Design the piece that keeps a leg pad on its strap, yet lets a therapist slide it to the right place and take it off for washing.
- Strap: 38 mm wide, 1.5 thick, lying lengthwise on the middle of the pad.
- Pad: 112 x 70 mm. Along each long edge it has a sewn binding, which covers 29 to 35 mm from the middle.
- The pad must stay where it's put while the leg moves.
- The strap's bare end, 1 mm thicker where its hook tape is sewn on, has to pass through. The tape is on the side toward the pad.
- Soft to the hand, washable; 2,000 a year.

A band across the strap, sewn down only beside it, does everything asked: the strap passes between band and pad, and pulling its end out frees the pad.

The band is loop fleece, 1.5 mm thick and die-cut. Fleece gives enough to let the thicker hook end through, and its grip holds the pad in place. The hooks face the pad, and so don't catch in the fleece's loops. 

Across the strap it measures 68 mm. Each end so stops 1 mm inside the pad's edge and laps the binding by 5 mm, where the seam goes. The strap has the 58 mm between the bindings to itself. Along the strap the band is 58 mm long, about half of the pad. That steadies the pad against twisting and leaves 27 mm free at each end, so that the pad can still bend round the leg. The corners have a radius of 1 mm.

The part in CadQuery (millimetres):

```python
"""Calf pad sleeve."""

import cadquery as cq

WEB_T = 1.5
PAD_W = 70
SLEEVE_L = 58


def sleeve_blank():
    """Loop fleece, sewn to both bindings. The strap slides between it and the pad, which so comes off to be washed."""
    return cq.Sketch().rect(SLEEVE_L, PAD_W - 2).vertices().fillet(1)


result = cq.Workplane("XY").placeSketch(sleeve_blank()).extrude(WEB_T / 2, both=True)
```
